We need the follower link of a camera lift that works in silty water, 120 a year. It keeps the camera level and also ends the lift's travel.

Datum is the rear pivot, with the link pointing forward.
- The front pivot is 105 mm away. At both, a flanged bush (8 mm outside, 5 long, flange 12 × 1) turns on a 6 mm pin. Bush flange and link share 6.2 mm between a wall and the pin's head.
- The link swings from 2° below level to 60° above.
- At 60°, it must meet a fixed 6 mm pin, whose centre lies 11 mm below the datum and 6.5 mm in front.
- When folded, a saddle lies 5.7 mm below the datum, from 26 to 48 mm in front, and a roof 6.3 mm above the rear pivot.

The drive can press the link against the stop with 7.5 N m. Count on one link taking it all.

A flat outline with two holes suits laser cutting. Stainless 304 stands the water. Rolled plate varies by more than the 0.2 mm of end play, so I cut it from thicker plate and grind it to 5 mm; with the 1 mm flange that makes 6.0 of the 6.2 mm.

- The bar is 7 mm wide. That clears the saddle by 0.5 mm at its front edge.
- At the stop, 7500 / (5 × 7² / 6) = 184 MPa, under the yield of about 205. This is close, but it counts on one link alone.
- The eyes are 12 mm across, as wide as the bush flanges, and stay 0.3 mm under the roof.
- A heel, also 7 mm wide, points straight down when the link stands at 60°. Its flank is then 3.5 mm from the pivot's plumb line and touches the 3 mm radius of the pin.
- Holes are reamed to 7.98 mm for a press fit, with a lead-in on both faces.

CAD program (FreeCAD, mm):

```python
"""Guide link, drawn lying flat: the rear pivot is at the origin, -X is forward and +Y is up."""

import math
import FreeCAD as App
import Part
from FreeCAD import Vector

LEAD_IN = 0.3  # chamfer at the bores' mouths
TIGHT = 0.02
LIFT_L = 105
LIFT_DROOP = 2
LIFT_RANGE = 62
LINK_T = 5
GUIDE_W = 7
GUIDE_EYE_R = 6
HEEL_LEVER = 11
BUSH_D = 8


def slot(x1, x2, width, height):
    """A round-ended bar along X, with its ends centred at x1 and x2."""
    r = width / 2
    wire = Part.Wire([
        Part.LineSegment(Vector(x1, -r, 0), Vector(x2, -r, 0)).toShape(),
        Part.Arc(Vector(x2, -r, 0), Vector(x2 + r, 0, 0), Vector(x2, r, 0)).toShape(),
        Part.LineSegment(Vector(x2, r, 0), Vector(x1, r, 0)).toShape(),
        Part.Arc(Vector(x1, r, 0), Vector(x1 - r, 0, 0), Vector(x1, -r, 0)).toShape(),
    ])
    return Part.Face(wire).extrude(Vector(0, 0, height))


def seat(x, d, depth):
    """A bore with a lead-in."""
    r = d / 2
    profile = Part.makePolygon([
        Vector(x, 0, 0),
        Vector(x + r + LEAD_IN, 0, 0),
        Vector(x + r, 0, LEAD_IN),
        Vector(x + r, 0, depth - LEAD_IN),
        Vector(x + r + LEAD_IN, 0, depth),
        Vector(x, 0, depth),
        Vector(x, 0, 0),
    ])
    return Part.Face(profile).revolve(Vector(x, 0, 0), Vector(0, 0, 1), 360)


GUIDE_EYES = (0, -LIFT_L)


def make_guide_link():
    bar = Part.makeBox(LIFT_L, GUIDE_W, LINK_T, Vector(-LIFT_L, -GUIDE_W / 2, 0))
    heel = slot(-0.2, HEEL_LEVER + 0.2, GUIDE_W, LINK_T)
    heel.rotate(Vector(0, 0, 0), Vector(0, 0, 1), LIFT_RANGE - LIFT_DROOP - 90)
    eyes = [Part.makeCylinder(GUIDE_EYE_R, LINK_T, Vector(x, 0, 0)) for x in GUIDE_EYES]
    link = bar.multiFuse([heel] + eyes).removeSplitter()

    # upright edges where the bar and the heel run into the eyes
    corners = [
        e for e in link.Edges
        if e.BoundBox.ZLength > LINK_T / 2
        and abs(e.CenterOfMass.y) > 0.1
        and any(abs(math.hypot(e.CenterOfMass.x - x, e.CenterOfMass.y) - GUIDE_EYE_R) < 0.01 for x in GUIDE_EYES)
    ]
    link = link.makeFillet(5, corners)

    for x in GUIDE_EYES:
        link = link.cut(seat(x, BUSH_D - TIGHT, LINK_T))
    return link


result = make_guide_link()
Part.show(result)
```
